When a nurse unlocks a telescopic tube on a leg-exercise machine, the inner tube must not come out in the hand. A small end piece on the inner tube has to prevent that.

The joint, measured from the inner tube's hidden end:
- inner tube 18 mm outside and 14 mm inside, with a 3 mm cross hole 4 mm from the end;
- outer tube reamed to 20 mm;
- a plastic liner in the outer tube's mouth, bored 18.2 mm, whose inner end face is 19.2 mm across. This is the stop to pull against;
- hand pull of 200 N.

The piece should also steady the inner tube's hidden end in the outer tube, without grease or scratching. The liner is already on the inner tube when the piece goes on. Four per machine, 4,000 a year.

The plug is a stepped cylinder, turned from acetal bar. It has no features that would repay a mould at 4,000 a year, and it slides dry in a metal tube.

Its spigot, 13.84 mm in diameter and 9 mm long, slips into the inner tube. A 3 mm hole 4 mm from the shoulder takes a spring pin through tube and plug, which holds better than glue in acetal. At 200 N the pin presses on the plug with 200 / (3 x 13.84) = 4.8 MPa.

The head is 19.8 mm across and 5.8 mm long. It runs in the 20 mm bore with 0.1 mm all round and so steadies the tube's end. Its shoulder overlaps the liner's end face by about 0.5 mm all round, roughly 30 mm², so the 200 N pull makes under 7 MPa. A 0.5 mm chamfer leads the head into the outer tube.

The part in OpenSCAD (millimetres):

```openscad
// Slide plug.

$fn = 96;

TUBE_D = 24;
TUBE_WALL = 2;
SLIDE_D = 18;
SLIDE_WALL = 2;
PLUG_HEAD = 5.8;
PLUG_SPIGOT = 9;
PLUG_PIN = 4;

BORE_R = TUBE_D / 2 - TUBE_WALL;
SLIDE_R = SLIDE_D / 2;
SPIGOT_R = SLIDE_R - SLIDE_WALL - 0.08;  // slip fit

// The shoulder, on the inner tube's end, is z = 0, and +z runs into that tube.
slide_plug = [
    [0, -PLUG_HEAD],
    [BORE_R - 0.6, -PLUG_HEAD],
    [BORE_R - 0.1, 0.5 - PLUG_HEAD],
    [BORE_R - 0.1, 0],
    [SPIGOT_R, 0],
    [SPIGOT_R, PLUG_SPIGOT - 1],
    [SPIGOT_R - 0.5, PLUG_SPIGOT],
    [0, PLUG_SPIGOT]
];

// Revolves (radius, z) corners about the z axis.
module turned(corners) {
    rotate_extrude() polygon(corners);
}

difference() {
    turned(slide_plug);
    translate([0, SLIDE_R, PLUG_PIN])
        rotate([90, 0, 0])
            cylinder(d = 3, h = SLIDE_D);
}
```
